- Left side of an instrument cabinet, 470 mm deep and 490 mm high. It carries half of a 5 kg top cover.
- Datum: outer face, front edge, lower edge.
- Below: the base plate. Three M4 screws come up through it, 12 mm in from the outer face, at 40, 235 and 430 mm from the front.
- Above: the cover hooks on two keyhole studs (5.4 mm holes), 12 mm in, at 60 and 410 mm.
- Two inner brackets are fixed by M4 screws at 22 mm from the front and 463 mm up, and at 443 and 415 mm.
- Front and rear panels begin 18.5 mm in from the outer face.
- An earth stud M4 at the rear edge, 11 mm in, 380 mm up.
- Air for an 80 mm fan (4500 mm² free) enters here, more than 361 mm up.
- Behind the air's way in: a 230 V supply and its mains lead.
- Room air, wiped with ethanol; 40 a year.

A large, lightly loaded panel wants stiff edges more than thickness. I fold it from 1.5 mm steel, with a flange along all four sides. Steel takes press-in nuts and studs well, and powder coat protects it.

The flanges reach 18 mm in, so they stop 0.5 mm short of the front and rear panels. They also carry the fixings: the lower one has 5.4 mm holes for three clinch nuts, the upper one for the two cover studs, and the rear one a hole for the earth stud. No screw for base or cover shows on the outer face. The clinch nuts sit 6 mm from the flange's free edge, where catalogues ask for 6.9 mm, so a steel bar backs that edge while they are pressed in; without it, the edge would bulge.

The inside radius is one sheet thickness, and the flanges stop short of each other at the corners, so that each folds freely and nothing needs welding.

The air enters through 48 square holes of 10 mm, eight across and six high at a pitch of 12 mm. One open hole of 84 mm would give 5540 mm², but a hand could reach through it to the mains lead and the supply. The small holes stop the 12 mm test finger and leave 4800 mm² free, 300 more than the fan needs; with 0.1 mm of powder coat on their edges, 4610 mm² remain. Their common centre is 83 mm from the front and 438 mm up, so the lowest edge, at 403 mm, is above the limit.

The panel weighs about 3 kg.

CAD program (build123d, mm):

```python
"""Left wall, drawn in its place in the cabinet: outer face at x = -325, front edge at y = 0, lower edge at z = 50."""

from build123d import *

UP = (0, 0, 1)
DOWN = (0, 0, -1)
RIGHT = (1, 0, 0)
FRONT = (0, -1, 0)
CUT = Mode.SUBTRACT
METRIC = {2: (0.4, 2.4, 4.5), 2.5: (0.45, 2.9, 5), 3: (0.5, 3.4, 6), 4: (0.7, 4.5, 8), 5: (0.8, 5.5, 10), 6: (1, 6.6, 11)}  # pitch, clearance, counterbore


def grid(xs, ys):
    return [(x, y) for x in xs for y in ys]


WIDTH = 650
DEPTH = 470
FLOOR = 50
TOP = 540
HALF = WIDTH / 2
STEEL_T = 1.5
WALL_EDGE = 18
AIR_HOLES, AIR_SIDE = grid(range(41, 126, 12), range(458, 519, 12)), 10  # square, too small for a finger: mains lies behind them
WALL_X = 313
WALL_FEET = (40, 235, 430)
COVER_PINS = (60, 410)
TIE_Y = 22
TIE_Z = 513
REAR_TIE_Z = 465
WALL_EARTH = (314, 430)


def facing(at, way):
    return Plane(origin=at, z_dir=way).location


def on(way, level, points):
    """Places on the face at that level, with their z along way."""
    k = [abs(v) for v in way].index(1)
    return [facing((*p[:k], level, *p[k:]), way) for p in points]


def rods(d, places, length, mode=Mode.ADD):
    with Locations(*places):
        Cylinder(d / 2, length, align=(Align.CENTER, Align.CENTER, Align.MIN), mode=mode)


def holes(d, places, depth=15):
    rods(d, places, depth, CUT)


def cleared(size, places, depth=15, sink=0):
    holes(METRIC[size][1], places, depth)
    if sink:
        holes(METRIC[size][2], places, sink)


def bent(points, t, plane, start, end):
    """Sheet t thick about the line through points, bent to an inside radius of t."""
    with BuildSketch(plane.offset(start)) as section:
        with BuildLine():
            FilletPolyline(*points, radius=1.5 * t)
        trace(line_width=t)
    extrude(section.sketch, end - start, dir=plane.z_dir)


ACROSS = Plane(origin=(0, 0, 0), x_dir=RIGHT, z_dir=FRONT)  # x and z, counted toward the front
WALL_TIES = [(TIE_Y, TIE_Z), (DEPTH + TIE_Z - TOP, REAR_TIE_Z)]
side = -1

t = STEEL_T
skin, edge = side * (HALF - t / 2), side * (HALF - WALL_EDGE)
with BuildPart() as part:
    bent([(edge, t / 2), (skin, t / 2), (skin, DEPTH - t / 2), (edge, DEPTH - t / 2)], t, Plane.XY, FLOOR + 2 * t + 1, TOP - 2 * t - 1)
    bent([(edge, FLOOR + t / 2), (skin, FLOOR + t / 2), (skin, TOP - t / 2), (edge, TOP - t / 2)], t, ACROSS, -DEPTH + 2 * t + 1, -2 * t - 1)
    cleared(4, on((-side, 0, 0), side * HALF, WALL_TIES), t)
    holes(5.4, on(UP, FLOOR, grid((side * WALL_X,), WALL_FEET)) + on(DOWN, TOP, grid((side * WALL_X,), COVER_PINS)), t)  # the lower flange's free edge is backed while its clinch nuts are pressed in
    holes(4, on(FRONT, DEPTH, [(side * WALL_EARTH[0], WALL_EARTH[1])]), t)
    if side < 0:
        with Locations(*on(RIGHT, -HALF, AIR_HOLES)):
            Box(AIR_SIDE, AIR_SIDE, t, align=(Align.CENTER, Align.CENTER, Align.MIN), mode=CUT)

result = part.part
```
